Between a small rover's gear motor and its upright side plate sits a piece that holds the motor off the plate and passes sideways knocks on the wheel, up to 20 N, into the deck. From the axle, with x toward the motor's can and z up, the motor has two M3 through screws at x 20.3, z ±8.75 and a 4 mm nub, 1.8 mm high, at x 11.5; at x 31 its strap lug stands 1.4 mm proud, and 1.2 mm leads must pass between motor and plate. The deck is 2 mm thick with its underside at z 15, and has a slot 12.6 mm long and 4.6 mm wide, centred at x 16 and 2 mm outboard of the plate. Rovers are built at 50 a year with two of these each, for dry rooms.

A flat shape does the whole job, so it is laser cut from 4 mm cast acrylic. That thickness leaves 2.6 mm beside the strap lug, enough for the leads, and gives 0.3 mm of play on each side in the deck's slot. Cast sheet sold as 4 mm can measure up to 4.8 mm, and the slot's outer wall stands 4.3 mm from the plate, so the sheet is measured before cutting and must be no thicker than 4.2 mm.

The outline is a 4.5 mm margin round the two screws, the nub and a point above the nub, which widens the tenon's root. It leaves 2.8 mm of material outside each 3.4 mm screw hole. The nub sits in a 4.4 mm hole.

A 12 mm wide tenon rises to z 16.7, so it stands 1.7 mm into the deck and ends 0.3 mm below its top. Its corners are chamfered 0.5 mm to find the slot. If the tenon takes the whole 20 N, the section at the upper screw bends with 20 x 7.1 = 142 N mm. Over 14.4 x 4 mm that is under 4 MPa. The piece is the same for left and right.

The part in build123d (millimetres):

```python
"""Motor spacer. Holds the motor's strap, tabs and leads off the side plate; origin on the axle, x toward the motor's can, y up (the brief's z), thickness along z"""

from build123d import *

RIGHT, LEFT = -1, 1
SIDES = (RIGHT, LEFT)
M3_HOLE = 3.4
PLATE_T = 2
DECK_Z = 48
DECK_TOP = DECK_Z + PLATE_T
WHEEL_D = 66
AXLE_Z = WHEEL_D / 2
NUB_X, NUB_D, MOTOR_SPACER_T, MOTOR_SPACER_R = 11.5, 4, 4, 4.5
MOTOR_SCREW_X, MOTOR_SCREW_PITCH = 20.3, 17.5
TENON_X, TENON_W, TENON_PLAY = 16, 12, 0.3  # each motor spacer stands in a slot of the deck, which takes a knock on the wheel off the side plate

screws = [(MOTOR_SCREW_X, e * MOTOR_SCREW_PITCH / 2) for e in SIDES]
with BuildPart() as spacer:
    with BuildSketch() as outline:
        Polygon((NUB_X, 0), *screws, (NUB_X, MOTOR_SCREW_PITCH / 2), align=None)
        offset(amount=MOTOR_SPACER_R)
        with Locations((TENON_X, 0)):
            Rectangle(TENON_W, DECK_TOP - AXLE_Z - TENON_PLAY, align=(Align.CENTER, Align.MIN))
        chamfer(outline.vertices().group_by(Axis.Y)[-1], 0.5)
    extrude(amount=MOTOR_SPACER_T)
    with Locations(screws):
        Hole(M3_HOLE / 2)
    with Locations((NUB_X, 0)):
        Hole(NUB_D / 2 + 0.2)

result = spacer.part
```
